Twelve of these hold the lower and upper plates of a small quadcopter apart. At 3,000 craft a year that makes 36,000.

- Foot: stands in a round recess in the lower plate, 4.2 mm across and 0.5 deep.
- Top: carries a thin plate whose underside is 24 mm above the lower plate's upper face.
- Each end is held by an M2 screw on the post's axis. The lower screw enters by 5.5 mm, the upper one by 4.5.
- Worst load: a knock on the rim. Assume that one post takes all 50 N, sideways at its top.
- Assemblers should not have to look which end is up.
- Keep it light.

The length follows from the plates: 24 mm between them and 0.5 in the recess make 24.5. A diameter of 4 mm drops into the recess with 0.1 mm all round.

I turn it from 6061-T6 bar. With 50 N at the top, the foot sees 50 × 24 = 1,200 N mm. A 4 mm post with a 2 mm thread in it has 5.9 mm³ of section modulus, so the stress is 204 MPa, below the alloy's yield of about 275. There is little to spare, so I would not go thinner.

Both ends are the same, which means it cannot go in upside down. Each is tapped M2 for 6.5 mm, 1 mm more than the longer screw needs, in a hole drilled 8 mm deep. The middle stays solid. Chamfers of 0.3 mm lead the foot into its recess.

CAD program (CadQuery, mm):

```python
"""Post."""

from math import radians, tan
import cadquery as cq

M2 = 2
M2_CORE = 1.6
TAP_DEPTH, DRILL_DEPTH = 6.5, 8
POST_D = 4
RING_RISE = 24
RECESS = 0.5
POST_L = RING_RISE + RECESS
PILLAR_EDGE = 0.3
length = POST_L

point = M2_CORE / 2 / tan(radians(59))
bore = [(M2 / 2, 0), (M2 / 2, TAP_DEPTH), (M2_CORE / 2, TAP_DEPTH), (M2_CORE / 2, DRILL_DEPTH), (0, DRILL_DEPTH + point)]
skin = [
    (POST_D / 2 - PILLAR_EDGE, 0),
    (POST_D / 2, PILLAR_EDGE),
    (POST_D / 2, length - PILLAR_EDGE),
    (POST_D / 2 - PILLAR_EDGE, length),
]

result = (
    cq.Workplane("XZ")
    .polyline([*skin, *[(r, length - z) for r, z in bore], *bore[::-1]])
    .close()
    .revolve(360, (0, 0), (0, 1))
)
```
